Each folding arm of our spraying drone is held open by a latch; design its moving part. Datum: its 5 mm pivot pin. x runs outboard along the arm, y away from the tube.

- Two lugs hold the pin, 15.7 mm apart at its height.
- Fixed tooth: catch face at x −40, facing inboard, top at y 3. The arm pulls the latch against it with 1.1 kN. The arm folds about (−120, −77), so as it swings home the tooth nears the latch from inboard and +y.
- Rest pad: flat at y −10.6, from x −76 to −21. Inboard of x −31 the tooth's fixed wall covers it, up to y −4.
- Spring, 10 mm across, at x 28, ending at y 7 and pushing outward: 20 N at rest, 50 N pressed.
- Thumb button on two 4 mm pegs, 16 apart.
- Proximity switch, 8 mm tip centred at (−50.9, 13.6), facing outboard, turned 21 degrees toward +y. It needs metal 1 mm away only when latched.

It swings 14 degrees, must snap shut by itself and open with a gloved thumb. Mud and fertiliser; 12,000 a year.

Hook, heel, switch target and thumb arm all lie in one plane, so a flat casting 14 mm thick does everything. It is die-cast in A380 with 1.8 degrees of draft to both sides and powder-coated.

The hook overlaps the tooth by 4.8 mm, from y −1.8 to 3. The pull thus runs almost through the pin and doesn't lift the hook. At its root the hook is about 4.4 mm thick, where 1.1 kN makes some 75 MPa, under half of yield. A sharp inner corner there, on the side in tension, would more than double that stress and could crack the casting, so it has a 1 mm radius; the peak is then near 115 MPa. If the tooth bore on that radius, it would push the hook up. The underside over the tooth therefore lies at y 4.5, and the radius begins 0.5 mm above the tooth's top. The arm is still 8.5 mm deep there and sees about the same 75 MPa. Just before the pin it thins to 7 mm and sees about 100 MPa, with a peak near 130 MPa at the 2 mm radius under it: the lever's highest stress, but still below the yield of about 160 MPa. The hook has 0.3 mm of play to drop in freely.

A heel rests on the pad and sets the latched position. A horn on the hook faces the switch at 1 mm, so the switch sees the hook itself.

The button sits at x 72. The spring's 50 N at 28 mm then takes only 19 N of thumb. A drilled seat, 1.5 mm deep, keeps the spring in place, and 14 degrees lifts the hook nearly 10 mm, well clear.

The model, in CadQuery:

```python
"""Lock lever. Its hook lies behind the fixed tooth, in line with the pin, so that load doesn't lift it.

The heel rests on the arm's rest pad; the horn rides over the tooth as the arm swings home, and is what the lock switch senses."""

import math
import cadquery as cq

Z = cq.Vector(0, 0, 1)
BOTH = (1, -1)
STOP_Y = 31
TOOTH_X, TOOTH_Y, HOOK_PLAY, HOOK_DEPTH = 80, 44, 0.3, 4.8
SWITCH_AT = (70, 55)
SWITCH_TURN = 21
STOP_GAP = 0.6
LEVER_AT = (120, 41)  # the pin, from an origin on the arm's axis; the stop, tooth, switch and spring values count from there too, the part itself from the pin
LEVER_T = 14
LEVER_PIN = 5
SPRING_X = 148
SPRING_SEAT = 29.5
SPRING_FITTED = 18.5
SPRING_D = 10
BUTTON_AT, BUTTON_PEG = (72, 11.5), 8


def inset(corners, wall):
    """The corners (x, y[, radius]) of a counterclockwise outline, moved inward by wall."""
    spots = [cq.Vector(*p[:2]) for p in corners]
    moved = []
    for i, corner in enumerate(corners):
        before = (spots[i] - spots[i - 1]).normalized()
        after = (spots[(i + 1) % len(spots)] - spots[i]).normalized()
        spot = spots[i] + Z.cross(before + after) * (wall / (1 + before.dot(after)))
        moved.append((spot.x, spot.y, *[r - math.copysign(wall, before.cross(after).z) for r in corner[2:]]))
    return moved


def outline(corners, z=0):
    """A polygon; a third number rounds that corner."""
    spots = [cq.Vector(*p[:2]) for p in corners]
    bends = []
    for i, (spot, corner) in enumerate(zip(spots, corners)):
        if len(corner) > 2:
            back = (spots[i - 1] - spot).normalized()
            ahead = (spots[(i + 1) % len(spots)] - spot).normalized()
            half, radius = back.getAngle(ahead) / 2, corner[2]
            bend = [
                spot + back * (radius / math.tan(half)),
                spot + (back + ahead).normalized() * (radius / math.sin(half) - radius),
                spot + ahead * (radius / math.tan(half)),
            ]
        else:
            bend = [spot]
        bends.append([(p.x, p.y) for p in bend])
    wire = cq.Workplane("XY", origin=(0, 0, z)).moveTo(*bends[0][-1])
    for bend in bends[1:] + bends[:1]:
        wire = wire.lineTo(*bend[0])
        if len(bend) > 1:
            wire = wire.threePointArc(bend[1], bend[2])
    return wire.close().val()


def tapered(corners, z, height, draft, both=False):
    """An outline drawn up from its plane (down, if height is negative) with draft."""
    end = inset(corners, abs(height) * math.tan(math.radians(draft)))
    sections = [outline(corners, z), outline(end, z + height)]
    if both:
        sections = [outline(end, z - height)] + sections
    return cq.Workplane(obj=cq.Solid.makeLoft(sections, True))


def box(x0, x1, y0, y1, radius):
    """The corners of a rectangle."""
    return [(x, y, radius) for x, y in ((x0, y0), (x1, y0), (x1, y1), (x0, y1))]


# the face that the lock switch senses runs along its y
HORN = cq.Location((SWITCH_AT[0] - LEVER_AT[0], SWITCH_AT[1] - LEVER_AT[1], 0), (0, 0, 1), SWITCH_TURN)
LEVER_UNDER, LEVER_BACK, LEVER_END, LEVER_SEAT = 5.5, 13, 88, (SPRING_X - LEVER_AT[0], SPRING_SEAT + SPRING_FITTED - LEVER_AT[1], 0)

hook, over = TOOTH_X - LEVER_AT[0] - HOOK_PLAY, TOOTH_Y - LEVER_AT[1] + 1.5  # the radius at the hook's root begins 0.5 above the tooth
tip, heel = TOOTH_Y - LEVER_AT[1] - HOOK_DEPTH, STOP_Y - STOP_GAP - LEVER_AT[1]
horn = [(*(HORN * cq.Location((x, y, 0))).toTuple()[0][:2], *r) for x, y, *r in ((4, 7, 1.5), (0, 7, 1), (0, -6))]
plan = [(hook, tip), (hook, over, 1), (-28, over, 1.5), (-27, heel), (-23, heel), (-20, over, 2), (-9, over, 2), (-4.5, -6, 4), (4.5, -6, 4), (10, LEVER_UNDER, 3), (LEVER_END, LEVER_UNDER), (LEVER_END, BUTTON_AT[1], 2), (14, BUTTON_AT[1], 10), (0, 9, 10),
        (-16, LEVER_BACK, 10), (hook - 1, LEVER_BACK, 4), *horn, (hook - 1, tip)]

lever = tapered(plan, 0, LEVER_T / 2, 1.8, both=True)
for s in BOTH:
    lever = lever.cut(tapered(box(hook + 2, -10, 6.5, 9.5, 1.2), s * LEVER_T / 2, -s * 4.5, 3))

pin_hole = cq.Workplane("XY").circle((LEVER_PIN + 0.2) / 2).extrude(LEVER_T, both=True)
button_holes = (
    cq.Workplane("XZ", origin=(BUTTON_AT[0], BUTTON_AT[1] + 0.5, 0))
    .pushPoints([(s * BUTTON_PEG, 0) for s in BOTH])
    .circle(4 / 2)
    .extrude(7 + 0.5)
)
spring_seat = cq.Workplane("XZ", origin=LEVER_SEAT).circle((SPRING_D + 1) / 2).extrude(5)

result = lever.cut(pin_hole).cut(button_holes).cut(spring_seat)
```
